Here is the bracket that hangs the jaw servo under a robot's mouth shelf. The jaw axis is the origin: x rearward, y to the right along the axis, z up.

The shelf's flat underside is at z = 17, with M3 threads at x = ±12.2, y = -5. The servo is a standard one, 40 x 20 mm, standing on end with its shaft on the axis and pointing to +y. Its body reaches from z = 10 to -30. The ears' front faces lie at y = -16, with holes at x = ±5, z = 14 and -34, and the body goes on 7.5 mm past them. From y = -1 onward a jaw hub of 23 mm diameter turns round the axis.

The jaw also needs an end stop. One degree past full opening a flat pad on it arrives at x = -13.3, between z = -34 and -39.5, at y = -16 to -10. The servo stalls at 0.9 N m. Two a year.

The servo's stall torque is what loads this part. It puts about 37 N on either shelf screw (0.9 N m over 24.4 mm) and about 24 N on the stop face (0.9 N m at 37 mm). A printed PLA plate, 6 mm thick at 50 % infill, takes that.

The plate stands upright against the servo's ears, with a 20.4 x 40.4 mm window for the body and four 3.4 mm holes for the ears. The window has a small lead-in.

Its width of 26.6 mm puts the front edge exactly at x = -13.3, so that edge is the jaw's stop and no extra piece is needed. This leaves 3.1 mm beside the window. At the top the plate widens to two lugs, 8 mm wide and 6 mm thick, that reach under the shelf's threads. They pass outside the turning hub.

It prints flat with the lugs upward. The layers then lie in the plate's plane, which suits the plate but not the lugs: the pull of the shelf screws bends their roots across the layers. There 37 N at 5 mm, on a section 8 mm wide and 6 mm thick, gives about 4 MPa if it is solid and 8 MPa if half of it carries. Printed PLA holds some 20 MPa between its layers, so the lugs hold too.

CAD program (CadQuery, mm):

```python
"""Mouth plate. It hangs under the shelf by two lugs, and carries the jaw servo; sizes count from the jaw's axis.

Only SHELF_Z and JAW_Z are heights from the head's own datum, 92 mm above that axis."""

import cadquery as cq

M3_CLEAR = 3.4
LEAD_IN = 0.4
SERVO_L = 40
SERVO_W = 20
SERVO_SHAFT = 10
SERVO_EAR_AT = [(x, y) for x in (-14, 34) for y in (-5, 5)]  # standard servo, 48 x 10
POCKET_PLAY = 0.4
SHELF_Z = -71
SHELF_T = 4
JAW_Z = -92
PLATE_Y, PLATE_T, PLATE_W, PLATE_BOTTOM = -16, 6, 26.6, -39.5
PLATE_TOP = SHELF_Z - SHELF_T - JAW_Z
LUG_X, LUG_Y, LUG_W, LUG_T = 12.2, -5, 8, 6


def pocket(place, length, width, depth):
    """A servo's pocket with its lead-in; it goes in against the z of its place."""
    length, width = length + POCKET_PLAY, width + POCKET_PLAY
    throat = (
        place.rect(length + 2 * LEAD_IN, width + 2 * LEAD_IN)
        .workplane(offset=-LEAD_IN)
        .rect(length, width)
        .loft(combine=False)
    )
    return place.rect(length, width).extrude(-depth).union(throat)


def both(y):
    return (-y, y)


def mirrored(half):
    """An outline from its half at +x, given as (x, z)."""
    return half + [(-x, z) for x, z in reversed(half)]


wide = LUG_X + LUG_W / 2
half = [(wide, PLATE_TOP), (wide, PLATE_TOP - LUG_T), (PLATE_W / 2, PLATE_TOP - 12), (PLATE_W / 2, PLATE_BOTTOM)]
front = cq.Workplane("XZ", origin=(0, PLATE_Y, 0))
plate = front.polyline(mirrored(half)).close().extrude(-PLATE_T)

lugs = (
    cq.Workplane("XY", origin=(0, PLATE_Y, PLATE_TOP - LUG_T))
    .pushPoints([(x, 0) for x in both(LUG_X)])
    .box(LUG_W, LUG_Y + 6 - PLATE_Y, LUG_T, centered=(True, False, False))
)
plate = plate.union(lugs)

servo = cq.Workplane("XZ", origin=(0, PLATE_Y, SERVO_SHAFT - SERVO_L / 2))
plate = plate.cut(pocket(servo, SERVO_W, SERVO_L, PLATE_T))

ear_holes = front.pushPoints([(y, -x) for x, y in SERVO_EAR_AT]).circle(M3_CLEAR / 2).extrude(-PLATE_T)
lug_holes = (
    cq.Workplane("XY", origin=(0, LUG_Y, PLATE_TOP))
    .pushPoints([(x, 0) for x in both(LUG_X)])
    .circle(M3_CLEAR / 2)
    .extrude(-LUG_T)
)
result = plate.cut(ear_holes).cut(lug_holes)
```
